The robot's wrist swings between two forearm cheeks. On one side we need a piece that fixes the gear's toothed ring to the cheek and is also the wrist's pivot.

Distances are from the wrist's middle plane, outward:
- cheek: bore 64 from 35.5 to 41, then a pocket 77 wide; six M3 threads on a 70 circle in its floor;
- wrist bearing: 50 x 65 x 7, sealed, from 27 to 34, its outer ring in the wrist, its inner ring on your piece;
- gear ring: 60 across, from 40 to 45, with eight holes for M3 on a 54 circle;
- gear cup: turns inside the ring and below it, 43 across;
- gear cap: 60 across, from 45 to 48, held by the ring's screws.

The gear peaks at 37 N m, and the bearing carries about 300 N. Grease must stay in. One per robot, 2,000 a year.

Pivot, gear seat and cap seat must run true to each other, so they are all turned on one part.

From the inside out: a 49.98 mm journal for the bearing; a 54 mm shoulder that touches only its inner ring; a 64 mm pilot for the cheek's bore; a 76 mm flange, 3 thick, on the pocket's floor; and a 63.6 mm rim. Inside, a 46 mm bore clears the turning cup by 1.5 mm. A 60 mm bore from 40 to 48 centres first the gear ring and then the cap.

That leaves walls of only 2 mm at the journal and 1.8 round the ring, and short M3 threads. Hence C45 steel rather than aluminium.

The torque is easy on the screws: 37 / (8 × 0.027) = 171 N each at the ring, and 37 / (6 × 0.035) = 176 N at the flange.

The bearing's seal keeps the grease in on the wrist's side. But the eight threads for the ring run right through and come out at the shoulder's edge, outside that seal. So their screws go in with thread lock, and the cap with liquid gasket under it.

The part in CadQuery (millimetres):

```python
"""J5 gear housing."""

import cadquery as cq

LEAD = 0.5
CLEAR = {3: 3.4, 4: 4.5, 5: 5.5, 6: 6.6, 8: 9, 10: 11}
PRESS = 0.02

PILOT = 3
FLAT_17 = dict(od=60, width=5, circle=54, count=8)
J5_GEAR = dict(od=76, flange=3, circle=70, count=6, phase=30, m=3, body=64, face=13, bearing=(50, 65, 7), shoulder=54, bore=46, spline=45)
J5_CAP = dict(t=3)


def fork(unit, half):
    """A forked joint: the inner link is 2 x half wide, with the reducer in the near cheek and a ball bearing on a hub in the far one."""
    face = half - PILOT
    return dict(half=half, seat=face + unit["face"], floor=face + unit["face"] - unit["flange"])


WRIST_JOINT = fork(J5_GEAR, 34)


def steps(outside, inside):
    """A lathe profile from (diameter, from, to) steps in rising z; every outward corner is chamfered."""
    corners = [(d / 2, z) for d, *span in outside for z in span] + [(d / 2, z) for d, *span in inside for z in span][::-1]
    profile = []
    for a, b, c in zip([corners[-1], *corners], corners, [*corners[1:], corners[0]]):
        corner = cq.Vector(*b)
        back, on = cq.Vector(*a) - corner, cq.Vector(*c) - corner
        size = min(LEAD, round(0.3 * min(back.Length, on.Length), 1))
        outward = size >= 0.3 and back.cross(on).z < 0
        profile += [(corner + way.normalized() * size).toTuple()[:2] for way in (back, on)] if outward else [b]
    return profile


BEARING_FLOOR = WRIST_JOINT["half"] - J5_GEAR["bearing"][2]  # where the bearing and its journal end, toward the wrist's middle
SPLINE_SEAT, CAP_FACE = J5_GEAR["spline"] - FLAT_17["width"], J5_GEAR["spline"] + J5_CAP["t"]


def j5_housing_profile():
    g, f = J5_GEAR, WRIST_JOINT
    return steps(
        [
            (g["bearing"][0] - PRESS, BEARING_FLOOR, f["half"]),
            (g["shoulder"], f["half"], f["half"] + 1),
            (g["body"] - PRESS, f["half"] + 1, f["floor"]),
            (g["od"], f["floor"], f["seat"]),
            (g["body"] - 0.4, f["seat"], CAP_FACE),
        ],
        [(g["bore"], BEARING_FLOOR, SPLINE_SEAT), (FLAT_17["od"], SPLINE_SEAT, CAP_FACE)],
    )


housing = cq.Workplane("XZ").polyline(j5_housing_profile()).close().revolve(360, (0, 0, 0), (0, 1, 0))

flange_screws = (
    cq.Workplane("XY", origin=(0, 0, WRIST_JOINT["floor"]))
    .polarArray(J5_GEAR["circle"] / 2, J5_GEAR["phase"], 360, J5_GEAR["count"])
    .circle(CLEAR[J5_GEAR["m"]] / 2)
    .extrude(J5_GEAR["flange"])
)
spline_screws = (
    cq.Workplane("XY", origin=(0, 0, WRIST_JOINT["half"]))
    .polarArray(FLAT_17["circle"] / 2, 0, 360, FLAT_17["count"])
    .circle(3 / 2)
    .extrude(SPLINE_SEAT - WRIST_JOINT["half"])
)

result = housing.cut(flange_screws).cut(spline_screws)
```
